One of the two fingers of an electric gripper that lifts printed test specimens, 1 to 20 mm thick. Heights are from this jaw's seat toward the opposite finger, distances from the gripper's front.
- Jaw: the seat faces away from the opposite finger, is 20 mm wide and reaches from 0 to 13 mm. Two M3 threads at 7 mm, 10 mm apart.
- Opposite finger, jaws closed: its gripping face is at height 20 mm and ends at 75 mm. Short of 54 mm it comes down to height 4 mm, with a 3.5 mm fillet in the corner between.
- Jaws open: a camera bracket lies 8 mm behind the seat, from 0 to 42 mm.
- Grip: 140 N.
- Dry indoor use; 4,000 a year.

The shank has to pass between the opposite finger and the camera bracket, so it is a 7 mm thick bar on the outer side of the seat. That leaves 1 mm to the bracket with the jaws open, which is why the M3 heads are countersunk.

At 56 mm, 2 mm past the opposite finger's step, it turns up into a block whose top is at height 20 mm. The gripping face is 20 mm wide and 25 mm long. Its edge meets the opposite fillet about 0.3 mm before the faces close, well under the thinnest specimen.

140 N acts about 58 mm from the screws. At the screw holes, the weakest section, that gives some 100 MPa, against about 270 MPa yield for 6061-T6. The face gives way by about 0.2 mm. A 3.5 mm fillet eases the inner corner. The profile is milled from flat bar, then drilled, tumbled and anodised.

The part in CadQuery (millimetres):

```python
"""Lower finger. Heights run along x from the jaw's seat, which lies at x = -10; distances from the gripper's front run along z."""

import cadquery as cq

METRIC = {
    3: dict(clear=3.4, sunk=6.72),
}
HEAD_SINK = 0.2
JAW = dict(inner=3, thick=7, screw_z=7, screws=(-5, 5))
FINGER_WIDTH = 20
FINGER_CORNER = 3.5
X_FINGER = JAW["inner"] + JAW["thick"]
LOWER_FINGER = [(-X_FINGER, 1), (-X_FINGER, 56), (10, 56), (10, 81), (-17, 81), (-17, 1)]

finger = (
    cq.Workplane("XZ")
    .polyline(LOWER_FINGER)
    .close()
    .extrude(FINGER_WIDTH / 2, both=True)
    .edges(cq.selectors.NearestToPointSelector((-X_FINGER, 0, 56)))
    .fillet(FINGER_CORNER)
)

# Clearance holes for ISO 10642 heads that lie HEAD_SINK under the face.
finger = (
    finger.faces("<X")
    .workplane(origin=(0, 0, JAW["screw_z"]))
    .pushPoints([(y, 0) for y in JAW["screws"]])
    .cskHole(METRIC[3]["clear"], METRIC[3]["sunk"] + 2 * HEAD_SINK, 90)
)

result = finger
```
